Between the dirt and the fan of a robot vacuum stands a pleated filter. This frame holds it upright in the bin and keeps coarse dirt off it. Datum: the filter's centre, on its dirty face; X up, Z toward the fan.
- Filter: 31 high, 88 wide, 12 deep, with a 2 mm foam band round it. The bin keeps it from falling out backward.
- The bin's floor is at X -20.4 and its rim at 20.8. The side walls are at Y ±51.5 below and ±53.6 above.
- Ribs on those walls form grooves for the frame's edge, from Z -2.0 to 0.2 at the floor and 0.4 wider on each side near the rim. The ribs reach in to Y ±48.6 on the fan side and ±43.5 on the dirty side.
- A soft TPE lip will be moulded round the edge and needs 1.85 between frame and walls.
- The owner pulls it out by hand from the dirty side and rinses it.
- With a clogged filter, 1.3 kPa presses on it, about 5 N.
- Yearly need: 100,000.

The frame gets rinsed and has to bond to a TPE lip, so I choose polypropylene, which takes water well and fuses with the right TPE grade.

It is a plate 1.8 mm thick, which slides in grooves 2.2 mm wide at the floor and 3.0 mm near the rim. Its outline follows the bin's leaning walls, 1.85 mm inside them, to leave the lip its room.

On the fan side a box 11 mm deep holds the filter. The box is 1.4 mm larger than the filter all round, so the 2 mm foam band is squeezed and no dust slips past.

On the dirty side the plate is a grille of 36 slots, each 12.5 x 3 mm. They stop fluff and crumbs, and leave about 1,300 mm² open. The bars between the slots are short because a crossbar divides the two rows. A clogged filter hardly loads them, since the air pushes it off the grille, toward the fan. If fluff covers the whole grille, about 3 N bends the bars, and even without the crossbar that is under 1 MPa.

A tab 24 mm wide stands out 9 mm near the top edge, above the slots, for two fingers. Everything draws straight, so the mould needs no slide.

CAD program (build123d, mm):

```python
"""Filter frame. The coarse grille, with a box behind it for the pleated filter. X is up, Z toward the fan."""

import math
from build123d import *

WALL = 1.8  # usual wall of the inner mouldings
DRAFT = 0.6
COVE = WALL / 2
FLARE = 3  # lean of the bin's walls, in degrees
BIN_Y = 55.5
BIN_Z = (16, 60)
GASKET_GAP = 1
BIN_RIM_Z = BIN_Z[1] - GASKET_GAP
FRAME_SEAL_W = 2.2
FRAME_SEAL_SQUEEZE = 0.35
FRAME_TAB, FRAME_TAB_X = (24, 9), 16  # pull tab
FILTER_SIZE = (31, 88, 12)
FILTER_Z = 38.2
GRILLE_SLOTS = 18
FILTER_GAP = 1.4
CUT = Mode.SUBTRACT


def lean(height, angle=FLARE):
    """How far a wall at that draft moves over a height."""
    return height * math.tan(math.radians(angle))


def oblong(x0, x1, y0, y1, r=0.5):
    with BuildSketch() as outline:
        with Locations(((x0 + x1) / 2, (y0 + y1) / 2)):
            RectangleRounded(abs(x1 - x0), abs(y1 - y0), r)
    return outline.sketch


def centred(size, at=(0, 0), grow=0, r=2):
    return oblong(at[0] - size[0] / 2 - grow, at[0] + size[0] / 2 + grow, at[1] - size[1] / 2 - grow, at[1] + size[1] / 2 + grow, max(r + grow, 0.3))


def shape(points, r=0, grow=0):
    """A polygon with round corners, grown or shrunk all round."""
    turning = sum(a[0] * b[1] - a[1] * b[0] for a, b in zip(points, points[1:] + points[:1]))
    with BuildSketch() as outline:
        Polygon(*(points if turning > 0 else points[::-1]), align=None)
        if grow:
            offset(amount=grow, kind=Kind.INTERSECTION)
        if r:
            fillet(outline.vertices(), r)
    return outline.sketch


def pull(outline, z0, z1, draft=DRAFT, mode=Mode.ADD):
    """Extrudes an outline from z0 to z1; it narrows on the way by the draft."""
    return extrude(Pos(0, 0, z0) * outline, z1 - z0, taper=draft, mode=mode)


def frame_plan(grow):
    """The bin's inside, where the filter frame stands across it."""
    low, top = BIN_Z[0] + WALL - FILTER_Z, BIN_RIM_Z - FRAME_SEAL_SQUEEZE - FILTER_Z
    edge = lambda x: BIN_Y - WALL - lean(BIN_Z[1] - FILTER_Z - x)
    with BuildSketch() as outline:
        add(shape([(low, -edge(low)), (top, -edge(top)), (top, edge(top)), (low, edge(low))], grow=grow))
        fillet(outline.vertices().group_by(Axis.X)[0], max(COVE + grow, 0.3))
        fillet(outline.vertices().group_by(Axis.X)[-1], 0.3)
    return outline.sketch


high, wide, deep = FILTER_SIZE
with BuildPart() as frame:
    pull(frame_plan(FRAME_SEAL_SQUEEZE - FRAME_SEAL_W), 0, -WALL, 0)
    pull(centred((high, wide), grow=FILTER_GAP + 1.45, r=0.3), 0, deep - 1)
    pull(centred((high, wide), grow=FILTER_GAP, r=0.3), deep - 1, 0, mode=CUT)
    with BuildSketch():
        with GridLocations(high / 2 - 1, (wide - 4) / GRILLE_SLOTS, 2, GRILLE_SLOTS):
            RectangleRounded(high / 2 - 3, 3, 0.8)
    extrude(amount=-WALL, mode=CUT)
    pull(centred((WALL, FRAME_TAB[0]), (FRAME_TAB_X, 0), r=0.6), -WALL, -WALL - FRAME_TAB[1])

result = frame.part
```
